Two servo joints on a robot's nose, one for an arm and one for a camera, each need a fixed support on both sides of the turning axis.

- Datum: centre of the support's underside; x along the axis, z up. The axis lies at z = 48 mm.
- At +x: a 20 mm servo horn, its face at x = 26.5 mm, with four M3 threads on a 14 mm circle and a 5.7 mm screw head at its centre.
- At -x: a flanged ball bearing, 3 × 10 × 4 mm with an 11.5 mm flange, its inner end at x = -25.5 mm. It is pushed in from outside.
- The turning servo and its holder reach to x = -24.5 mm.
- The nose plate has M3 clearance openings at x = ±18 mm for the arm, and at x = -18 and -6 mm for the camera. Under the camera's support the plate ends at about x = 0. Screws come from below.
- Load: 2 N m from a stalled servo.
- Damp air. 10 a year.

Both joints get the same U-shaped fork, laser-cut from 2 mm aluminium 5052-H32, folded and painted black. It is 57 mm wide outside, so the horn leg's inner face lies on the horn at 26.5 mm and the other leg clears the turning holder by 2 mm.

The legs are 25 mm wide with round ends. A stalled servo bends the horn leg in its own plane: 2000 N mm / (2 × 25² / 6) = 10 MPa. Under the camera the base's +x half hangs free of the nose plate, and the same torque twists it: 3 × 2000 N mm / ((25 - 4.2) × 2²) = 72 MPa across a nut hole. It holds, as 5052-H32 yields in shear at about 110 MPa. Four 3.2 mm holes fit the horn screws closely, and a 6.5 mm hole clears the centre screw.

The bearing seat is reamed to 9.99 mm after folding and painting, so the fold cannot distort it nor paint narrow it, and has a lead-in on the outside. The bearing's flange stops on the leg's outer face.

Four 4.2 mm holes in the base, at ±6 and ±18 mm, are drilled for M3 clinch nuts. Each joint uses the two that match its openings.

CAD program (CadQuery, mm):

```python
"""Base fork."""

import cadquery as cq

SHEET = 2  # thickness of the sheet
BEND_R = 2  # inside radius of every fold
FOLD = SHEET + BEND_R  # from a fold's outer face to where the flat begins
CLOSE_HOLE = 3.2
CLINCH_HOLE = 4.2
LEAD_IN = 0.4  # chamfer at the mouth of a seat
HORN_R = 7
HORN_PILOT = 6.5
HORN_HOLES = [(HORN_R, 0), (0, HORN_R), (-HORN_R, 0), (0, -HORN_R)]
PIVOT_SEAT_D = 9.99
FORK_W, FORK_LEG, FORK_H = 57, 25, 48
FORK_HOLES = (-18, -6, 6, 18)

y = FORK_LEG / 2

# the space between the legs
inside = (
    cq.Workplane("XY", origin=(0, 0, SHEET))
    .box(FORK_W - 2 * SHEET, 2 * FORK_LEG, FORK_H + y, centered=(True, True, False))
    .edges("|Y and <Z")
    .fillet(BEND_R)
)

# the folded sheet, its legs rounded at the tips
fork = (
    cq.Workplane("YZ", origin=(-FORK_W / 2, 0, 0))
    .moveTo(-y, 0)
    .lineTo(y, 0)
    .lineTo(y, FORK_H)
    .threePointArc((0, FORK_H + y), (-y, FORK_H))
    .close()
    .extrude(FORK_W)
    .edges("|Y and <Z")
    .fillet(FOLD)
    .cut(inside)
)

clinch_holes = (
    cq.Workplane("XY")
    .pushPoints([(h, 0) for h in FORK_HOLES])
    .circle(CLINCH_HOLE / 2)
    .extrude(SHEET)
)

# the horn leg is at +x, the bearing leg at -x
axis = cq.Workplane("YZ", origin=(0, 0, FORK_H))
horn_pilot = axis.circle(HORN_PILOT / 2).extrude(FORK_W / 2)
horn_holes = axis.pushPoints(HORN_HOLES).circle(CLOSE_HOLE / 2).extrude(FORK_W / 2)
pivot_seat = axis.circle(PIVOT_SEAT_D / 2).extrude(-FORK_W / 2)

fork = fork.cut(clinch_holes).cut(horn_pilot).cut(horn_holes).cut(pivot_seat)

# lead-in at the outer mouth of the pivot seat
result = fork.faces("<X").edges(cq.selectors.RadiusNthSelector(0)).chamfer(LEAD_IN)
```
